- Locks a quarter-turn joint on a plug: it must spring out by itself at the end of the turn and give way only to a screwdriver.
- Datum: joint face and the pocket's centreline; + is out of the pocket.
- Pocket in the handle: 16 mm wide, 4.9 mm high, 8.2 mm deep, but only 1.2 mm deep in the last 2.3 mm on the locking wall's side. A nib holds down whatever lies on its floor, up to 1.1 mm thick.
- Notch in the other half: 1.3 mm deep, its locking wall 8 mm to one side of centre and tilted about 9° from the turning axis. The pocket's opposite end wall takes the reaction.
- Worst load: 140 N against the locking wall, if the joint is forced backwards.
- Wet and muddy; no grease.

A hairpin of stainless strip, 0.8 x 4.5 mm, does the work of spring and pawl in one stamped piece, and it stands the wet without grease.

The foot lies on the pocket's floor under the nib, and the bend rests near the end wall. The arm, 11.3 mm long, slants out at 9°. Its tip would stand 1.5 mm proud, so it rests on the notch's floor with a light preload and catches the full 1.3 mm. The slant also sets the arm's end square to the locking wall, so backward force runs along the arm and doesn't lift it out.

The inside bend radius is 3.2 mm, four thicknesses. Pressing the tip level takes about 20 N, an estimate. At the bend that gives 20 × 14.9 / 0.48 = 620 MPa, which needs spring-hard strip. The 140 N end-on load also bends the hairpin's crest, and that has to be tested.

The model, in CadQuery:

```python
"""Locking leaf. A hairpin: its foot lies on the pocket's floor, its bend against the end wall, and its slanted arm is the pawl."""

import math

import cadquery as cq

POCKET_WIDTH = 16
POCKET_DEPTH = 8.2
LEAF_T = 0.8
LEAF_WIDTH = 4.5
LEAF_BEND = 3.2
LEAF_SLANT = 9
LEAF_FOOT, LEAF_ARM = 9.4, 11.3
BEND_X, BEND_Y = -POCKET_DEPTH + LEAF_T + LEAF_BEND, POCKET_WIDTH / 2 - 0.1 - LEAF_T - LEAF_BEND

radius = LEAF_BEND + LEAF_T / 2
slant = math.radians(LEAF_SLANT)
path = (
    cq.Workplane("XY")
    .moveTo(BEND_X - radius, BEND_Y - LEAF_FOOT)
    .lineTo(BEND_X - radius, BEND_Y)
    .tangentArcPoint(
        (BEND_X + radius * math.cos(slant), BEND_Y + radius * math.sin(slant)),
        relative=False,
    )
    .polarLine(LEAF_ARM, LEAF_SLANT - 90)
    .wire()
)
leaf = (
    cq.Workplane("XZ", origin=(BEND_X - radius, BEND_Y - LEAF_FOOT, 0))
    .rect(LEAF_T, LEAF_WIDTH)
    .sweep(path)
)

result = leaf
```
